In a laser welding head, a nozzle narrower than the rest has to be carried below the housing of the cover glass. This part joins the two. Take the beam's axis as datum, x ahead.

Above: a housing 60 x 62 mm and 22 high. Four M4 screws come from below, through this part and the housing, into the head's body: x = -23 and 8, y = ±25. Dowels of 4 mm at x = -8, y = ±25.

Below: a nozzle 44 mm square, held by M3 x 40 screws at x = ±17, y = ±9, whose tips stand 7 out of its top. Its dowels, 4 mm, stand 5 out at x = 0, y = ±17.

The beam needs 26 mm clear. The nozzle comes off while the housing stays on. The part may take up to 20 mm of height. Nothing near the beam may be painted. 300 a year.

Two patterns of screws meet here, so the order of fitting sets the shape. The M4 screws go in first, from below, and the nozzle then covers part of their places: at y = 25 a 7 mm head reaches in to 21.5, under the nozzle's edge at 22. So the heads are sunk 5 mm, and the nozzle lies flat.

The nozzle has its own M3 threads in the underside, 9 deep. It can be taken off without loosening the housing.

The block is 17 high, with the head's outline of 60 x 62 and a 26 mm bore. A tight spot lies between that bore and the nozzle's dowel holes, where 17 - 2 - 13 leaves 2 mm.

It is milled from solid 6061 and anodised, since paint would burn near the beam. The upper dowels are pressed into this part, and the nozzle's slide in.

CAD program (CadQuery, mm):

```python
"""Foot block."""

import cadquery as cq

LEAD = 0.5  # lead-in chamfer
PRESS = 0.02
PITCH = {3: 0.5, 4: 0.7, 5: 0.8, 6: 1, 8: 1.25, 10: 1.5}
CLEAR = {3: 3.4, 4: 4.5, 5: 5.5, 6: 6.6}
COUNTERBORE = {3: 6.5, 4: 8, 5: 10, 6: 11}
DOWEL, DOWEL_LONG = 4, 10
HEAD_DEEP = 60
HEAD_WIDE = 62
HEAD_LOW = -80
HEAD_CHAMFER = 2
BEAM = 26
DRAWER_HOUSING = 22
FOOT_BLOCK, STACK_SCREWS = 17, [(-23, 25), (8, 25)]
STACK_DOWELS, NOZZLE_DOWELS = (-8, 25), (0, 17)  # mirrored
NOZZLE_HIGH = 37
NOZZLE_SCREWS = (34, 18)
STACK_LOW = HEAD_LOW - DRAWER_HOUSING - FOOT_BLOCK

NOZZLE_BOLT, NOZZLE_BOLT_LONG = 3, 40
NOZZLE_GRIP = NOZZLE_HIGH - 4
# drilled four pitches past the screws' tips
TAPPED_DEEP = NOZZLE_BOLT_LONG - NOZZLE_GRIP + 4 * PITCH[NOZZLE_BOLT]
DOWEL_DEEP = DOWEL_LONG / 2 + 2


def mirrored(*places):
    return [(x, side * y) for x, y in places for side in (-1, 1)]


foot = (
    cq.Workplane("XY", origin=(0, 0, STACK_LOW))
    .box(HEAD_DEEP, HEAD_WIDE, FOOT_BLOCK, centered=(True, True, False))
    .edges("|Z")
    .chamfer(HEAD_CHAMFER)
    .faces(">Z")
    .edges()
    .chamfer(LEAD)
)

# from the top: the beam and the pressed dowels
foot = (
    foot.faces(">Z")
    .workplane(origin=(0, 0, 0))
    .hole(BEAM)
    .faces(">Z")
    .workplane(origin=(0, 0, 0))
    .pushPoints(mirrored(STACK_DOWELS))
    .hole(DOWEL - PRESS, DOWEL_DEEP)
)

# from below: the stack's screws, the nozzle's tapped holes and sliding dowels
foot = (
    foot.faces("<Z")
    .workplane(origin=(0, 0, 0))
    .pushPoints(mirrored(*STACK_SCREWS))
    .cboreHole(CLEAR[4], COUNTERBORE[4], 5)
    .faces("<Z")
    .workplane(origin=(0, 0, 0))
    .rarray(*NOZZLE_SCREWS, 2, 2)
    .hole(NOZZLE_BOLT, TAPPED_DEEP)
    .faces("<Z")
    .workplane(origin=(0, 0, 0))
    .pushPoints(mirrored(NOZZLE_DOWELS))
    .hole(DOWEL + PRESS, DOWEL_DEEP)
)

result = foot
```
